- A rubber track's lower run needs support between its two pulleys, so that a stair edge cannot push it up. This part gives it, one on each side of a robot.
- Datum: the hull's side wall, midway between two M5 threads that are 100 mm apart on a level line and 9 mm deep. The wall ends 20 mm below that line.
- Track: begins 8 mm out from the wall. Its tooth tips run 64 mm below the screw line. A guide rib begins 41 mm from the wall.
- Pulleys: axes 280 mm behind (rim radius 68 mm, level with the screws) and 268 mm ahead (rim radius 96 mm, 28 mm higher).
- Load: 600 N on one stair edge, anywhere along the run, with the track moving at up to 1.2 m/s.
- Mud, grit, water.
- 60 a year.

Rubber teeth slide along this part under load, so it is acetal, which slides well and does not rust. Sixty a year do not pay for a mould; it is milled from plate.

An 8 mm web lies flat on the hull wall, above the track's lower run. From its foot a sole stands out to 38 mm from the wall, 3 mm short of the guide rib. The sole is 340 mm long, to shorten the unsupported track at both ends, and its lower ends are rounded so that teeth run on without catching. It sits 0.2 mm above the tooth tips and touches only when the track is pushed up. Its 5.5 mm holes would let it sit 0.25 mm low on the M5 screws, so it is held pushed up while they are tightened, which widens the gap to 0.45 mm.

The sole is 9 mm thick.

The web is whole. A window in it would save 88 g, but would leave the sole hanging on two legs of web, 11 mm wide and 8 mm thick at their narrowest.

The legs would have to take the twist. The track pushes about 19 mm out from the middle of the web, which would give each leg 600 × 19 / 2 = 5700 N mm. That makes about 32 MPa of shear and 19 MPa of bending, together √(19² + 3 × 32²) = 59 MPa, nearly all of acetal's 65 MPa, with the legs' share of the upward push still to be added. The 100 mm of whole web between the screws takes the same moment at 600 × 19 × 6 / (100 × 8²) = 11 MPa. With the load at one end of the sole, if 50 mm of web at the nearer screw had to take it all, it would be 21 MPa. It still needs a load test, with the load at the middle and at the ends of the sole. The shape is symmetrical end to end, so one piece fits either side.

The model, in CadQuery:

```python
"""Track skid. The origin is the brief's datum; x runs level along the hull, y up and z out from the wall."""

from math import acos, atan2, cos, hypot, pi, sin
import cadquery as cq

REAR_Z = 80
SKID_SCREW = 50

sole = 16.2 - REAR_Z
toe = (160, sole + 10, 10)
shoulder = (SKID_SCREW, 0, 14)


def touch(corner, angle):
    return corner[0] + corner[2] * cos(angle), corner[1] + corner[2] * sin(angle)


def mirrored(point):
    return -point[0], point[1]


# direction square to the sloping side, which is tangent to both corners
du, dv = shoulder[0] - toe[0], shoulder[1] - toe[1]
slope = atan2(dv, du) - acos((toe[2] - shoulder[2]) / hypot(du, dv))

toe_mid = touch(toe, (slope - pi / 2) / 2)
toe_end = touch(toe, slope)
shoulder_start = touch(shoulder, slope)
shoulder_mid = touch(shoulder, (slope + pi / 2) / 2)

plate = (
    cq.Workplane("XY")
    .moveTo(-160, sole)
    .lineTo(160, sole)
    .threePointArc(toe_mid, toe_end)
    .lineTo(*shoulder_start)
    .threePointArc(shoulder_mid, (SKID_SCREW, 14))
    .lineTo(-SKID_SCREW, 14)
    .threePointArc(mirrored(shoulder_mid), mirrored(shoulder_start))
    .lineTo(*mirrored(toe_end))
    .threePointArc(mirrored(toe_mid), (-160, sole))
    .close()
    .pushPoints([(-SKID_SCREW, 0), (SKID_SCREW, 0)])
    .circle(5.5 / 2)
    .extrude(8)
)

runner = (
    cq.Workplane("XY", origin=(0, sole + 10, 8))
    .slot2D(340, 20)
    .extrude(30)
    .cut(
        cq.Workplane("XY", origin=(0, sole + 9, 8))
        .box(350, -(sole + 9), 30, centered=(True, False, False))
    )
)

result = plate.union(runner)
```
